A small servo stands upright above a ball screw and drives it through a coupling. This part holds the motor in line with the screw. Measure from the screw's axis and the motor's mounting face. The motor has a 60 mm square flange, a 50 mm spigot and four M5 screws on a 70 circle. It weighs 1.7 kg and gives up to 3.8 N m. The coupling, 34 in diameter, begins 15 below the mounting face.

Behind stands a machined plate, its face 30.5 from the axis. It has two upright ribs, 3 high and 12.5 wide, with their inner sides 60.04 apart. M6 screws come through the ribs from behind, at 36 to either side and 6 below the mounting face. Alignment must come from the parts, with no adjusting. 200 needed per year.

Alignment depends on the bore's place relative to the rear face and the tongue, so all three are milled on one block of 6061-T6. It is 96 wide and 12 thick, which leaves 3 above the coupling.

A tongue 60 wide fits between the ribs with 0.04 of play and sets the shelf sideways. To the rear it seats on the ribs alone, right where the screws pull. The tongue stops 0.4 short of the plate's face, so the shelf can't rock on a third surface. These fits need limits, as a 60 milled to the general ±0.3 may not enter: tongue 60 +0/−0.02, bore 50 H7, and the bore's axis within 0.02 of the tongue's middle and 27.5 ± 0.02 from the faces that meet the ribs.

The 50 bore takes the motor's spigot and has a small lead-in. The M5 threads go right through the block. The two M6 threads, 72 apart, take the motor's torque as 3.8/0.072 = 53 N each. The metal is thinnest at the tongue: 5 mm behind the bore and 2.9 behind the two rear M5 threads. The M6 screws sit outside both places.

The part in FreeCAD (millimetres):

```python
"""Motor shelf."""

import math
import FreeCAD as App
import Part
from FreeCAD import Vector


def grid(us, vs):
    return [(u, v) for u in us for v in vs]


def pair(half, middle=0):
    return middle - half, middle + half


def four_bolts(circle):
    return grid(*[pair(circle / 2 * math.cos(math.pi / 4))] * 2)


PITCH = {3: 0.5, 4: 0.7, 5: 0.8, 6: 1, 8: 1.25, 10: 1.5, 16: 2}  # metric coarse
HG15 = dict(w=15, h=15, pitch=60, screw=4, hole=4.5, bore=7.5, sink=5.3, block=(34, 61, 28), span=26, depth=5)
SADDLE_Y = (-130, 140)
Z_BASE_Y = SADDLE_Y[0] - 19
RIB = 3  # height of the ribs on the plate behind
BLOCK_HALF = 30  # half the tongue's width
RISER_T = 23
Z_PLATE_Y = Z_BASE_Y - HG15["block"][2] - RISER_T
NUT_BLOCK = (52, 41, 40)
SCREW_Y = Z_PLATE_Y + NUT_BLOCK[1] / 2  # axis of the ball screw
SCREW_OFF = Z_BASE_Y - SCREW_Y  # its distance from the plate's face
Z_SHELF_T = 12
Z_SHELF_SCREW_X = pair(36)
Z_SHELF_HALF = 48
Z_SHELF_CORNER = (Z_SHELF_HALF, -32, 8)
Z_SHELF_RELIEF = 0.4  # the shelf seats on the ribs, under its screws; its tongue stays so far off the floor between them
Z_SHELF_TONGUE = SCREW_OFF - Z_SHELF_RELIEF
Z_MOTOR_BOLTS = four_bolts(70)  # 60 servo flange: 50 pilot, 70 circle
WAYS = {"y": Vector(0, 1, 0), "z": Vector(0, 0, 1)}
CENTRE = [(0, 0)]


def prism(corners, start, end):
    """An outline extruded along z."""
    points = [Vector(x, y, start) for x, y in corners]
    outline = Part.makePolygon(points + points[:1])
    return Part.Face(outline).extrude(Vector(0, 0, end - start))


def holes(part, axis, spots, d, start, end):
    """Cuts round holes from start to end along "y" or "z"; a spot is (x, z) or (x, y)."""
    low = min(start, end)
    for u, v in spots:
        base = Vector(u, low, v) if axis == "y" else Vector(u, v, low)
        part = part.cut(Part.makeCylinder(d / 2, abs(end - start), base, WAYS[axis]))
    return part


def tapped(part, axis, spots, size, face, depth):
    """Blind threads from a face; the tap drill goes three pitches further. The depth's sign gives the way."""
    part = holes(part, axis, spots, size, face, face + depth)
    return holes(part, axis, spots, round(size - PITCH[size], 1), face, face + depth + math.copysign(3 * PITCH[size], depth))


def lead_in(part, d, z, size=0.5):
    """Chamfers the round edge of diameter d at height z."""
    rims = [e for e in part.Edges if isinstance(e.Curve, Part.Circle)
            and abs(2 * e.Curve.Radius - d) < 0.001 and abs(e.Curve.Center.z - z) < 0.001]
    return part.makeChamfer(size, rims)


def symmetric(half):
    """A whole outline from its right half."""
    return half + [(-x, y) for x, y in half[::-1] if x]


corner_x, corner_y, corner_r = Z_SHELF_CORNER
part = prism(symmetric([(BLOCK_HALF, Z_SHELF_TONGUE), *grid((BLOCK_HALF, Z_SHELF_HALF), [SCREW_OFF - RIB]), (corner_x, corner_y)]), -Z_SHELF_T, 0)
corner_edges = [e for e in part.Edges
                if abs(e.CenterOfMass.z + Z_SHELF_T / 2) < 0.001 and abs(e.CenterOfMass.y - corner_y) < 0.001]
part = part.makeFillet(corner_r, corner_edges)
part = holes(part, "z", CENTRE, 50, -Z_SHELF_T, 0)
part = lead_in(part, 50, 0)
part = holes(part, "z", Z_MOTOR_BOLTS, 5, -Z_SHELF_T, 0)
part = tapped(part, "y", grid(Z_SHELF_SCREW_X, [-Z_SHELF_T / 2]), 6, SCREW_OFF - RIB, -14)

result = part
Part.show(result)
```
